This block joins a robot hand's wrist to its finger frame and houses the thumb's swing drive. Datum: centre of the wrist's top face; x across, y to the hand's back, z up; mm.
- Wrist, 40 dia: four M2.5 screws from below at 45° on a 31 circle; 2.5 dowels there at −22° and 202°, 2.5 proud.
- Finger frame against y −0.7: M2.5 at (x, z) −3.5, 25.8; 4.8, 25.8; 10, 30.7. Dowels 2.5 at −4.4, 31; 10.3, 25.8.
- Upright thumb shaft at x −18, y −14, in two flanged bushes, 4.5 outside; 20.2 free between flanges from z 13.9.
- On that shaft swing the thumb's carrier, up to z 34 at the shaft and 37.8 from 8 mm out, and its worm wheel, 7.9 radius, z 14 to 18; the carrier's end stop is a face at y −7.5 above the worm.
- Worm drive along x at y −2.4, z 16: 4.5 bush at x −21.7, M12 × 0.5 thrust seat, 12 dia motor from x −7.6, held by an M2.5 set screw from the front at x −2.4.
- M2 spacers on the back: ±9.5, 7.5 for the back cover; 0.3, 30.7 for the circuit board.
- The wrist's four leads and their plug come up through the foot behind the wall, around x 0, y 7.8.
- Palm cover's M2 screw through the finger frame at 4.9, 31.4: head 3.8 dia, behind y −0.7, driven from the back.
- Load: 196 N along z at y −27.
- 1,000 a year.

Wrist, finger frame, thumb shaft and worm all have to line up, so I make them one block, milled from 6061-T6. A 36 mm round foot, 4 mm thick, stands on the wrist, and a wall 5.2 mm thick, 26 mm wide at its foot and 20 mm at the top, rises from it to take the frame.

The motor is the awkward neighbour. Its 12.02 mm bore reaches y 3.6, and the wall's back is at 4.5, so 0.9 mm is left just where the load passes: 196 N × 29 mm, or 5.7 N m. A 5 mm buttress on the back brings that to 5.9 mm. It runs from z 10.3 to 28, which keeps it between the lower and upper spacers.

Worm bush, chamber, thread and motor bore are cut in one line from the motor's end. The thumb's shaft gets two lugs, 2 mm thick and of 4 mm radius, the lower on the gear case and the upper on a spine beside the wall, with their bushes' flanges facing each other to take the end play.

The model, in FreeCAD:

```python
"""Heel block. Foot on the wrist, wall for the chassis, gear case of the swing drive and the two lugs of its shaft."""

import math
import FreeCAD as App
import Part
from FreeCAD import Vector

DOWEL_D = 2.5
DOWEL_SEAT = 3.5
DOWEL_TIGHT, DOWEL_SLIP = DOWEL_D - 0.02, DOWEL_D + 0.02
HEEL_PCD = 31
HEEL_DOWELS = (-22, 202)
BUSH_D = 4.5
LEAD_IN = 0.3
MODULE = 0.8
SHIFT = 0.25
WORM_PD = 9.2
HOB_R = WORM_PD / 2 + SHIFT * MODULE
CHAMBER_D = 11.1
CHAMBER_Z = 3.7
CASE_TOP = 5.6
SLEEVE_R = 6.85
BEARING_W = 4
BEARING_Z = -4.2
SEAT_D = 12
SEAT_PITCH = 0.5
SEAT_PILOT = 1
SEAT_T = 2.2
SEAT_Z = BEARING_Z - BEARING_W
MOTOR_Z = SEAT_Z - SEAT_T
PILOT_END = SEAT_Z + SEAT_PILOT + 0.4
TAP_END = SEAT_Z + 0.5
MOTOR_BORE = 12.02
BORE_END = MOTOR_Z + 0.2
LOCK_Z = -15.6
SET_SCREW_D = 2.5
THUMB_FLOOR = -8.7


class Gear:
    """A worm wheel: its teeth and its width."""

    def __init__(self, teeth, width):
        self.width = width
        self.centres = MODULE * teeth / 2 + HOB_R
        self.slot_back = self.centres - 3.8  # the back of the gear case's slot, behind the wheel


THUMB_GEAR = Gear(17, 4)
SWING_X, SWING_Y, SWING_WHEEL_Z = -18, -14, 16
HEEL_FOOT_R, HEEL_FOOT_H, WALL_Y, WALL_X, WALL_TOP = 18, 4, (-0.7, 4.5), 13, 33.6
SPINE_Y = (-7.5, -2.5)
BUTTRESS_Y, BUTTRESS_Z = 9.5, (10.3, 28)  # on the wall's back, between the standoffs
LUG_R, LUG_T, LUG_Z = 4, 2, (11.5, 34.5)  # wheel and carrier have 0.2 of end play between the flanges of the lugs' bushes
LAP_X = -7
LAP_SCREWS = [(-3.5, 25.8), (4.8, 25.8), (10, 30.7)]
LAP_DOWELS = [(-4.4, 31), (10.3, 25.8)]
BOARD_X = 0.3
COVER_POSTS = [(-9.5, 7.5), (9.5, 7.5)]
BOARD_POSTS = [(BOARD_X, 30.7)]
PALM_SCREW = (4.9, 31.4)
PALM_SCREW_WELL = 4.2
TAP_DRILL = {2: 1.6, 2.5: 2.05}


def polar(r, angle, about=(0, 0)):
    return about[0] + r * math.cos(math.radians(angle)), about[1] + r * math.sin(math.radians(angle))


def closed(runs):
    """A face from runs of one point (a corner) or three (an arc), joined by straight lines."""
    edges = []
    for run, after in zip(runs, runs[1:] + runs[:1]):
        if len(run) == 3:
            edges.append(Part.Arc(*run).toShape())
        if (after[0] - run[-1]).Length > 1e-6:
            edges.append(Part.LineSegment(run[-1], after[0]).toShape())
    return Part.Face(Part.Wire(edges))


def outline(*corners):
    """A polygon; a third number rounds that corner."""
    points, runs = [Vector(c[0], c[1], 0) for c in corners], []
    for k, (corner, p) in enumerate(zip(corners, points)):
        if len(corner) == 2:
            runs.append([p])
            continue
        a, b = points[k - 1] - p, points[(k + 1) % len(points)] - p
        a.normalize()
        b.normalize()
        middle = a + b
        middle.normalize()
        half, r = a.getAngle(b) / 2, corner[2]
        runs.append([p + a * (r / math.tan(half)), p + middle * (r / math.sin(half) - r), p + b * (r / math.tan(half))])
    return closed(runs)


def belt(*circles):
    """The outline of a belt laid anticlockwise round circles (u, v, r)."""
    normals = []
    for a, b in zip(circles, circles[1:] + circles[:1]):
        normals.append(math.degrees(math.atan2(b[1] - a[1], b[0] - a[0]) - math.acos((a[2] - b[2]) / math.dist(a[:2], b[:2]))))
    runs = []
    for k, (u, v, r) in enumerate(circles):
        wrap = (normals[k] - normals[k - 1]) % 360
        runs.append([Vector(*polar(r, normals[k - 1] + wrap * t, (u, v)), 0) for t in ((0, 0.5, 1) if r else (0,))])
    return closed(runs)


def rect(u0, u1, v0, v1, r):
    return outline((u0, v0, r), (u1, v0, r), (u1, v1, r), (u0, v1, r))


def front(face, y0, y1):
    """Extrudes an (x, z) profile along y."""
    face.Placement = App.Placement(Vector(0, y0, 0), App.Rotation(Vector(1, 0, 0), 90))
    return face.extrude(Vector(0, y1 - y0, 0))


def plan(face, z0, z1):
    """Extrudes an (x, y) profile along z."""
    face.Placement = App.Placement(Vector(0, 0, z0), App.Rotation())
    return face.extrude(Vector(0, 0, z1 - z0))


def bore(d, start, end, end_d=None):
    """A round hole between two points; with end_d, a countersink or lead-in."""
    start, end = Vector(*start), Vector(*end)
    way = end - start
    if end_d is None:
        return Part.makeCylinder(d / 2, way.Length, start, way)
    return Part.makeCone(d / 2, end_d / 2, way.Length, start, way)


def spot(place, *point):
    return place.multVec(Vector(*point))


WORM_AXIS = App.Placement(
    Vector(SWING_X, SWING_Y + THUMB_GEAR.centres, SWING_WHEEL_Z),
    App.Rotation(Vector(0, 1, 0), -90) * App.Rotation(Vector(0, 0, 1), 180),
)  # the set screw lies toward the axis's own +y, which is this block's -y


def dowel_hole(d, mouth, way, depth):
    """Reamed, with a lead-in; the drill goes a little further."""
    mouth, way = Vector(*mouth), Vector(*way)
    return [
        bore(d, mouth, mouth + way * depth),
        bore(DOWEL_D - 0.2, mouth, mouth + way * (depth + 0.6)),
        bore(d + 2 * LEAD_IN, mouth, mouth + way * LEAD_IN, d),
    ]


def gear_case_bores(axis, lock_depth):
    """Bush seat, worm chamber, pilot and thread of the thrust seat, and the motor's bore, all in line; the set screw's hole across."""
    bores = []
    for d, z in ((BUSH_D, CASE_TOP + 1), (CHAMBER_D, CHAMBER_Z), (SEAT_D - SEAT_PITCH, PILOT_END), (SEAT_D, TAP_END), (MOTOR_BORE, BORE_END)):
        bores.append(bore(d, spot(axis, 0, 0, z), spot(axis, 0, 0, MOTOR_Z - 30)))
    bores.append(bore(SET_SCREW_D, spot(axis, 0, 0, LOCK_Z), spot(axis, 0, lock_depth, LOCK_Z)))
    return bores


face, top, end, r = SWING_Y + THUMB_GEAR.centres - SLEEVE_R, SWING_WHEEL_Z + SLEEVE_R, SWING_X - CASE_TOP, 2.6

heel = Part.makeCylinder(HEEL_FOOT_R, HEEL_FOOT_H)
wall = front(outline((-WALL_X, 0), (WALL_X, 0), (WALL_X, WALL_TOP, 2), (LAP_X, WALL_TOP, 2), (LAP_X, top, r), (-WALL_X, top)), *WALL_Y)
case = front(outline((-WALL_X, 0), (WALL_X, 0), (WALL_X, top), (end, top), (end, top - 2 * SLEEVE_R, 2), (-WALL_X, top - 2 * SLEEVE_R)), face, WALL_Y[1])
spine = front(outline((end, top - 1), (3 - WALL_X, top - 1), (3 - WALL_X, top), (-WALL_X, top, r), (-WALL_X, LUG_Z[1] + LUG_T), (end, LUG_Z[1] + LUG_T)), *SPINE_Y)
# the buttress carries the fingers' load from the wall past the motor's bore
buttress = front(outline((-WALL_X, BUTTRESS_Z[0]), (WALL_X, BUTTRESS_Z[0]), (WALL_X, BUTTRESS_Z[1]), (LAP_X, BUTTRESS_Z[1]), (LAP_X, top, r), (-WALL_X, top)), WALL_Y[1], BUTTRESS_Y)
for part in (wall, case, spine, buttress):
    heel = heel.fuse(part).removeSplitter()

# room for the carrier, and slot for the sector
for roof, depth in ((30, SPINE_Y[0]), (SWING_WHEEL_Z + THUMB_GEAR.width / 2 + 0.5, SWING_Y + THUMB_GEAR.slot_back)):
    heel = heel.cut(front(rect(-30, SWING_X - THUMB_FLOOR - 1, LUG_Z[0] + LUG_T, roof, 1.6), -20, depth)).removeSplitter()
for low in LUG_Z:
    lug = plan(belt((SWING_X, SWING_Y, LUG_R), (SWING_X + LUG_R, SPINE_Y[0], 0), (end, SPINE_Y[0], 0)), low, low + LUG_T)
    heel = heel.fuse(lug).removeSplitter()
heel = heel.cut(bore(BUSH_D, (SWING_X, SWING_Y, LUG_Z[0]), (SWING_X, SWING_Y, 40)))
heel = heel.fuse(Part.makeBox(5, 2, top, Vector(SWING_X - LOCK_Z - 2.5, face - 2, 0))).removeSplitter()

holes = gear_case_bores(WORM_AXIS, 10)
for angle in HEEL_DOWELS:
    holes += dowel_hole(DOWEL_SLIP, (*polar(HEEL_PCD / 2, angle), 0), (0, 0, 1), HEEL_FOOT_H)
for x, height in LAP_DOWELS:
    holes += dowel_hole(DOWEL_TIGHT, (x, WALL_Y[0], height), (0, 1, 0), DOWEL_SEAT)
    holes.append(bore(DOWEL_D - 0.2, (x, WALL_Y[0], height), (x, BUTTRESS_Y, height)))
x, height = PALM_SCREW
holes.append(front(belt((x, height, PALM_SCREW_WELL / 2), (x, WALL_TOP + 1, PALM_SCREW_WELL / 2)), *WALL_Y))
holes.append(plan(rect(-6.5, 6.5, WALL_Y[1], 14.5, 3.2), 0, HEEL_FOOT_H))
for k in range(4):
    at = polar(HEEL_PCD / 2, 45 + 90 * k)
    holes.append(bore(2.5, (*at, 0), (*at, HEEL_FOOT_H + 0.9)))
    holes.append(bore(TAP_DRILL[2.5], (*at, 0), (*at, HEEL_FOOT_H + 1.6)))
for d, places in ((2.5, LAP_SCREWS), (2, BOARD_POSTS + COVER_POSTS)):
    for x, height in places:
        holes.append(bore(d, (x, WALL_Y[0] - 0.8, height), (x, WALL_Y[1] + 0.9, height)))
        holes.append(bore(TAP_DRILL[d], (x, WALL_Y[0] - 1.45, height), (x, WALL_Y[1] + 1.6, height)))
for hole in holes:
    heel = heel.cut(hole)

result = heel.removeSplitter()
Part.show(result)
```
